- Job: ties the pedestal of a welding robot to a concrete floor.
- Datum: centre of the pedestal.
- On top stands a square steel column, 322 mm outside with 6 mm walls and two opposite corners rounded to 16 mm, centred and permanently joined.
- Load: 260 kg of robot and pedestal, and an overturning moment of 3 kN·m in any direction, reversing with the robot's moves. Once, in a crash, 5 kN·m of overturning and 3.7 kN·m of twist.
- Fitters tighten the floor fixings from above with the column in place.
- Floor space: 550 × 550 mm.
- Indoors, with spatter and grinding dust.
- 400 a year.

The moment is worst across a diagonal. To be safe, one corner fixing is taken to hold it alone. With M16 anchors at ±210 mm the diagonal is 594 mm, so the pull is 3,000 / 0.594 = 5.1 kN.

That pull bends the corner of the plate about the column's rounded corner, 76 mm away. The section there is about 236 mm wide. At 16 mm thick it sees 5,100 × 76 / (236 × 16² / 6) = 38 MPa, and 64 MPa in a crash, which suits plain S235. The crash twist puts 3.7 / (4 × 0.297) = 3.1 kN sideways on each anchor, little for M16.

The plate is 480 mm square, leaving 30 mm from each anchor to the edge. The anchors stand 49 mm outside the column's walls, so a socket reaches the nuts.

A 260 mm opening in the middle takes out 6.7 kg and still leaves 25 mm of plate inside the walls. Outline and holes are laser-cut in one go: the 18 mm anchor holes need no drilling. The column is welded on.

The part in CadQuery (millimetres):

```python
"""Pedestal foot."""

import cadquery as cq

PEDESTAL_T = 16
FLOOR_ANCHORS = [(u, v) for u in (-210, 210) for v in (-210, 210)]

result = (
    cq.Workplane("XY")
    .rect(480, 480)
    .extrude(PEDESTAL_T)
    .edges("|Z")
    .fillet(20)
    .faces(">Z")
    .workplane(origin=(0, 0, PEDESTAL_T))
    .hole(260)
    .pushPoints(FLOOR_ANCHORS)
    .hole(18)
)
```
